- Job: keep the distance between a bearing and an end block on a track idler's fixed axle, and pass the clamping force between them.
- Axle journal: 16.97 mm diameter.
- At one end: the inner ring of a 6203 bearing, 17 mm bore and 24.4 mm over the ring. Nothing may touch the seal outside it.
- At the other end, 52 mm away: a flat steel block, 22 mm wide.
- An M8 screw in the axle's end pulls the stack together with about 15 kN.
- To tighten the track, a second M8 screw pushes on this piece's side with up to 700 N, 4.5 mm from the block. Its twin pushes on the axle's other end, which is 25 mm thick.
- It doesn't turn. It works in mud and water.
- 60 a year.

A stack like this needs two square faces a set distance apart, so the sleeve is turned and reamed from free-cutting steel bar. It is 52 mm long with a 17 mm bore, and zinc-plated against the wet.

The outside is 25 mm, like the axle's other end, so both tightening screws reach equally far when the axle is square. That gives a 4 mm wall and 264 mm² of steel, so 15 kN presses on it with 57 MPa.

But 25 mm is wider than the bearing's inner ring. A 1 mm chamfer at that end brings the face down to 23 mm, which stays on the 24.4 mm ring and off the seal; the pressure on that smaller face is 87 MPa. The other edges are only broken by 0.3 mm, to keep as much face as possible against the narrow block.

CAD program (CadQuery, mm):

```python
"""Idler sleeve."""

import cadquery as cq

WIDTH = 660
TUBE = 12
FRAME_X = WIDTH / 2 - TUBE  # inner face of the outer frame
TRACK_X = 238
DISC_T = 20
HUB_FLANGE_T = 10
HUB_END = DISC_T / 2 + HUB_FLANGE_T
WHEEL_BEARING = (17, 40, 12, 24.4)
SLEEVE_EDGE = 0.3  # chamfer on every edge but the outer one at the bearing; that end keeps a face of 172 mm2
OUTER_REACH = FRAME_X - TRACK_X
IDLER_AXLE_D = 25
BLOCK_T = 8

IDLER_SLEEVE_L = OUTER_REACH - BLOCK_T - HUB_END

result = (
    cq.Workplane("XY")
    .circle(IDLER_AXLE_D / 2)
    .circle(WHEEL_BEARING[0] / 2)
    .extrude(IDLER_SLEEVE_L)
    .faces(">Z")
    .edges()
    .chamfer(SLEEVE_EDGE)
    .faces("<Z")
    .edges(cq.selectors.RadiusNthSelector(0))
    .chamfer(SLEEVE_EDGE)
    .faces("<Z")
    .edges(cq.selectors.RadiusNthSelector(-1))
    .chamfer(1)
)
```
